On each side of a tracked robot a shaft leaves a gas-tight, flameproof hull to drive the track, and this part carries that shaft. It sits on the hull's outer face, the datum, over a 100.3 mm hole with six 11 mm holes on a 135 mm circle, through which M10 screws reach the gearbox inside. The hull plate is 9.53 mm thick, and the gearbox lies against its inner face. Two taper roller bearings of 85 mm outside diameter and 20.75 mm width start at 7.5 and 75.5 mm, an 85 × 8 mm lip seal starts at 99.5 mm, and the sprocket hub begins at 113.5 mm. The track pulls with up to 6 kN at 158 mm. Between the bearings the shaft measures 45.015 mm, and the gap round it must stop a flame: at least 25 mm long, with no more than 0.30 mm of play on diameter. Mud and water surround it; 300 a year.

One turned piece keeps both bearing seats, the spigot and the flame gap on one axis, so I turn it from C45 bar and leave only the screw holes and one groove to the mill.

Between the bearings the bore closes to 45.25 mm. That leaves 0.235 mm of play over 29 mm, inside both limits. On each side 8 mm stays open at 76 mm diameter for the bearing's cage, grease and a puller. The bearing seats are 84.96 mm, a light press fit.

The barrel is 105 mm outside, a 10 mm wall over the seats. With 6 kN at the sprocket it sees about 14 MPa at the flange, so it is stiff rather than highly stressed. It ends at 109.5 mm, 4 mm short of the hub.

A 100 mm spigot centres the part in the hull. The flange is 170 mm across, which leaves room for an O-ring groove outside the screws. Water could still creep along the screws, so their heads need sealing washers.

The model, in FreeCAD:

```python
"""Cartridge. z runs outward along the shaft; z = 0 lies 9.53 mm outside the hull's outer face, on which the flange sits."""

import math
import FreeCAD as App
import Part
from FreeCAD import Vector

P10 = 9.53
CLEAR = {3: 3.4, 4: 4.5, 5: 5.5, 6: 6.6, 8: 9, 10: 11, 12: 13.5, 16: 18}
SEAT = 0.02
SEAL_GROOVE = 3.8
SEAL_DEPTH = 2.4
CARTRIDGE_SPIGOT, CARTRIDGE_PCD, CARTRIDGE_SEAL, CARTRIDGE_D, CARTRIDGE_FACE = 100, 135, 155.8, 170, 3
CONE_INNER, CONE_OUTER, CONE_WIDTH = -2, 66, 20.75  # bearings 30209: where each starts, from z = 0, and their width
FLAMEPATH_BORE, CONE_ROOM = 45.25, 8  # between its bearings the shaft runs in a flamepath to IEC 60079-1, group IIB; room at each end for cage, grease and puller
Z = Vector(0, 0, 1)


def polar(radius, angle):
    return (radius * math.cos(math.radians(angle)), radius * math.sin(math.radians(angle)))


def ring_of(pcd, count):
    return [polar(pcd / 2, 360 * k / count) for k in range(count)]


def on_level(points, z):
    return [Vector(x, y, z) for x, y in points]


def section(*points):
    """Half section of a round piece, from corners (diameter, z). A third size is a chamfer."""
    corners = []
    spots = [Vector(p[0] / 2, 0, p[1]) for p in points]
    for k, p in enumerate(points):
        here, neighbours = spots[k], (spots[k - 1], spots[(k + 1) % len(spots)])
        corners += [here + (n - here).normalize() * p[2] for n in neighbours] if len(p) > 2 else [here]
    return Part.Face(Part.makePolygon(corners + corners[:1]))


def drill(shape, places, d, depth):
    """Flat-bottomed or through holes, down along z from each place."""
    return shape.cut([Part.makeCylinder(d / 2, depth, place - Z * depth) for place in places])


def cartridge_band(width, depth):
    """The run of the O-ring that seals the flange to the hull, outside its screws."""
    base = Vector(0, 0, -P10)
    outer = Part.makeCylinder((CARTRIDGE_SEAL + width) / 2, depth, base)
    inner = Part.makeCylinder((CARTRIDGE_SEAL - width) / 2, depth, base)
    return outer.cut(inner)


def cartridge_blank():
    seat, shoulder = 85 - 2 * SEAT, CONE_INNER + CONE_WIDTH
    flamepath = [(76, CONE_OUTER - CONE_ROOM), (FLAMEPATH_BORE, CONE_OUTER - CONE_ROOM, 1), (FLAMEPATH_BORE, shoulder + CONE_ROOM, 1), (76, shoulder + CONE_ROOM)]
    profile = section((seat, -18, 0.6), (CARTRIDGE_SPIGOT, -18, 1), (CARTRIDGE_SPIGOT, -P10), (CARTRIDGE_D, -P10, 0.5), (CARTRIDGE_D, CARTRIDGE_FACE, 1), (105, CARTRIDGE_FACE), (105, 100, 1.5),
                      (seat, 100, 1), (seat, CONE_OUTER), (76, CONE_OUTER), *flamepath, (76, shoulder), (seat, shoulder))
    return profile.revolve(Vector(0, 0, 0), Z, 360)


part = cartridge_blank()
part = part.cut(cartridge_band(SEAL_GROOVE, SEAL_DEPTH))
part = drill(part, on_level(ring_of(CARTRIDGE_PCD, 6), CARTRIDGE_FACE), CLEAR[10], CARTRIDGE_FACE + P10)

result = part
Part.show(result)
```
